Please close the back of a kiosk's chute housing, toward the shop. Behind it sit a video recorder and an air regulator. The air hose has to come in from the shop, and staff must get a hand to both units without tools.

Datum: x = 0 at the bay wall, z = 0 at the floor. The space to close runs from x = 0 to 548 and from z = 540 to 1,120. Housing flanges lie in front of you, with M5 nuts at x = 26 and 504, z = 551 and 1,100.

The housing's removable side panel hangs on you. Its 2 mm lip lies flat against your front face from x = 526 to 550, with 5.5 mm holes at x = 535, z = 600 and 1,060. It must come off by swinging its front edge out and drawing it forward about 20 mm.

No loads beyond the side panel's weight. Make 20 a year.

This is a cover with two jobs: leave a way in, and hold the side panel. Flat 2 mm DC01, laser-cut and powder-coated, does both without a bend, since the housing's flanges back it along top and bottom.

It measures 545 x 579 mm and stops short of the side panel and the shelf. Four M5 screws hold it.

The opening is 390 x 390 mm, big enough for an arm and the air hose. It leaves more than 45 mm of sheet at the side panel's edge and over 80 mm below.

Two M5 studs, 10 mm long, are pressed in at x = 535 and stand 8 mm forward of the sheet. The side panel's lip hooks over them, and once its front edge is swung out, a forward pull of 20 mm frees it, with no screw to undo.

The model, in CadQuery:

```python
"""Rear panel. x and z start as in the brief; y = 0 is the kiosk's front face, and y runs forward, toward the customer."""

import cadquery as cq

SHEET = 2
BEND = 2 * SHEET  # outside radius of a fold; the inside radius is one thickness
REAR_Y = -700
MODULE_W = 550
SHELF_Z, HOUSING_Z = 1120, 540
REAR_OPENING = ((108, 498), (621, 1011))
CLEAR = {3: 3.4, 4: 4.5, 5: 5.5, 6: 6.6, 8: 9}


def inset(limits, by):
    return (limits[0] + by, limits[1] - by)


REAR_SCREWS = [(x, z) for x in (26, 504) for z in (551, 1100)]
SIDE_LIP_Z = inset((HOUSING_Z, SHELF_Z), 40)
SIDE_PINS = [(MODULE_W - 15, z) for z in inset(SIDE_LIP_Z, 20)]

HOUSING_REAR = REAR_Y + SHEET


def window(a, b, radius=2):
    """A rounded rectangle through a span."""
    return (
        cq.Workplane("XZ", origin=(sum(a) / 2, HOUSING_REAR, sum(b) / 2))
        .rect(a[1] - a[0], b[1] - b[0])
        .extrude(SHEET)
        .edges("|Y")
        .fillet(radius)
    )


panel = (
    window((1, MODULE_W - BEND), (HOUSING_Z, SHELF_Z - 1))
    .cut(window(*REAR_OPENING))
    .copyWorkplane(cq.Workplane("XZ", origin=(0, REAR_Y, 0)))
    .pushPoints(REAR_SCREWS)
    .hole(CLEAR[5])
    .copyWorkplane(cq.Workplane("XZ", origin=(0, REAR_Y, 0)))
    .pushPoints(SIDE_PINS)
    .hole(5)
)

result = panel
```
